- A card holder slides along a wooden rail and must stay where it is left, even with the rail upright. This part supplies the friction and closes the holder from below.
- Datum: underside of the holder's wooden bar, at its centre.
- Bar: 26 mm along the rail. It takes 2 mm screws 23 mm each side, across the rail.
- Rail: 32 mm wide, with its underside 1 mm above the datum. The holder is pushed on over the rail's end.
- Holder with card weighs 0.4 N. It should slide under 1 to 4 N; friction on varnished wood is about 0.4, above and below the rail.
- The user's finger pushes the holder from below, near the centre, so that it doesn't cock.
- Room below the datum: 15 mm.
- Thousands of strokes; 30,000 pieces a year.

The arms' force acts twice, on the rail's underside and through the bar on its top. Two arms at 1.5 N each therefore give 3 x 2 x 0.4 = 2.4 N, mid-range and six times the holder's weight.

Phosphor bronze strip, 0.5 mm thick, is stamped to a cross. Two arms screw to the bar. The other two run along the rail, rise and touch it 23 mm from the centre, beyond the bar's edges, which steadies the holder. They are bent 8 degrees further than they sit, about 0.9 mm at the contact, for an estimated 1.5 N that is still to be tested. Their ends turn down 40 degrees as skids, so the rail's end rides in.

Two tabs, 6 mm wide, are lanced from the arms along the rail and folded down until they lean together. They form a finger grip right under the centre, about 9 mm deep, without another piece. The windows they leave keep a 2.2 mm strip on each side, which makes the arms more supple.

The part in CadQuery (millimetres):

```python
"""Friction spring as fitted, without the 8 degrees by which its arms are bent further.

The underside of its middle lies on z = 0, 0.5 below the bar's underside; the arms rise to the rail, and the grip hangs below.
"""

from math import copysign, cos, radians, sin, tan
import cadquery as cq

SHORT_SCREW = (2, 8)
CLEAR = {2: 2.2, 2.5: 2.7}
RAIL_T = 5
GROOVE_DEPTH = 6
SPRING_T, SPRING_W, SPRING_R, SPRING_PAD, SPRING_PITCH = 0.5, 12, 3, 9, 46
ARM_ROOT, ARM_REACH, SKID_L, SKID_ANGLE = 16.5, 24, 3, 40  # the skids lead the rail's end in
GRIP_W, GRIP_L, GRIP_ROOT, GRIP_ANGLE, GRIP_R, GRIP_CORNER, LANCE_GAP = 6, 8, 3, 120, 1.5, 2, 0.8
GRIP_TIP = GRIP_ROOT + radians(GRIP_ANGLE) * (GRIP_R + SPRING_T / 2) + GRIP_L


def spring_outline(reach):
    slot = (
        cq.Workplane("XY")
        .slot2D(SPRING_PITCH + SPRING_PAD, SPRING_PAD, 90)
        .extrude(GROOVE_DEPTH, both=True)
    )
    return (
        cq.Workplane("XY")
        .box(2 * reach, SPRING_W, 2 * GROOVE_DEPTH)
        .edges("|Z")
        .fillet(GRIP_CORNER)
        .union(slot)
        .edges("|Z")
        .edges(cq.selectors.BoxSelector((-5, -7, -1), (5, 7, 1)))
        .fillet(2.5)
    )


def spring_windows():
    """What the grip's tabs leave in the arms."""
    return (
        cq.Workplane("XY")
        .rarray(GRIP_TIP + GRIP_ROOT, 1, 2, 1)
        .box(GRIP_TIP - GRIP_ROOT + 2 * LANCE_GAP, GRIP_W + 2 * LANCE_GAP, 2 * GROOVE_DEPTH)
        .edges("|Z")
        .fillet(SPRING_T / 2)
    )


def spring_bow():
    """The corners of the middle line of one arm, from the centre to the end of its skid."""
    z, rise = SPRING_T / 2, GROOVE_DEPTH - RAIL_T + 0.2
    skid = (ARM_REACH + SKID_L, z + rise - SKID_L * tan(radians(SKID_ANGLE)))
    return [(0, z), (ARM_ROOT, z), (ARM_REACH, z + rise), skid]


def bent_strip(corners, radius, half_width):
    """Sheet bent along a middle line that starts at the centre, and its mirror image."""
    line = [cq.Vector(x, z) for x, z in corners]
    profile = cq.Workplane("XZ").moveTo(0, 0)
    for path in (line, line[::-1]):  # out along the top, back along the underside
        normals = [cq.Vector(a.y - b.y, b.x - a.x).normalized() for a, b in zip(path, path[1:])]
        start = path[0] + normals[0] * (SPRING_T / 2)
        profile = profile.lineTo(start.x, start.y)
        for corner, n, m in zip(path[1:-1], normals, normals[1:]):
            turn = copysign(radius, n.cross(m).z)
            centre = corner + (n + m) * (turn / (1 + n.dot(m)))
            a, b, c = [centre - v * (turn - SPRING_T / 2) for v in (n, (n + m).normalized(), m)]
            profile = profile.lineTo(a.x, a.y).threePointArc((b.x, b.y), (c.x, c.y))
        end = path[-1] + normals[-1] * (SPRING_T / 2)
        profile = profile.lineTo(end.x, end.y)
    return profile.close().extrude(half_width, both=True).mirror("YZ", union=True)


arms = bent_strip(spring_bow(), SPRING_R + SPRING_T / 2, SPRING_PITCH).intersect(
    spring_outline(ARM_REACH + SKID_L).cut(spring_windows())
)

bend = GRIP_R + SPRING_T / 2
setback = bend * tan(radians(GRIP_ANGLE / 2))
root = (GRIP_ROOT + setback, SPRING_T / 2)
tip = (
    root[0] + (setback + GRIP_L) * cos(radians(GRIP_ANGLE)),
    root[1] - (setback + GRIP_L) * sin(radians(GRIP_ANGLE)),
)
grip = bent_strip([(0, SPRING_T / 2), root, tip], bend, GRIP_W / 2)

holes = (
    cq.Workplane("XY")
    .rarray(1, SPRING_PITCH, 1, 2)
    .circle(CLEAR[SHORT_SCREW[0]] / 2)
    .extrude(GROOVE_DEPTH, both=True)
)

spring = arms.union(grip).edges("#Y").edges("<Z").fillet(GRIP_CORNER).cut(holes)

result = spring
```
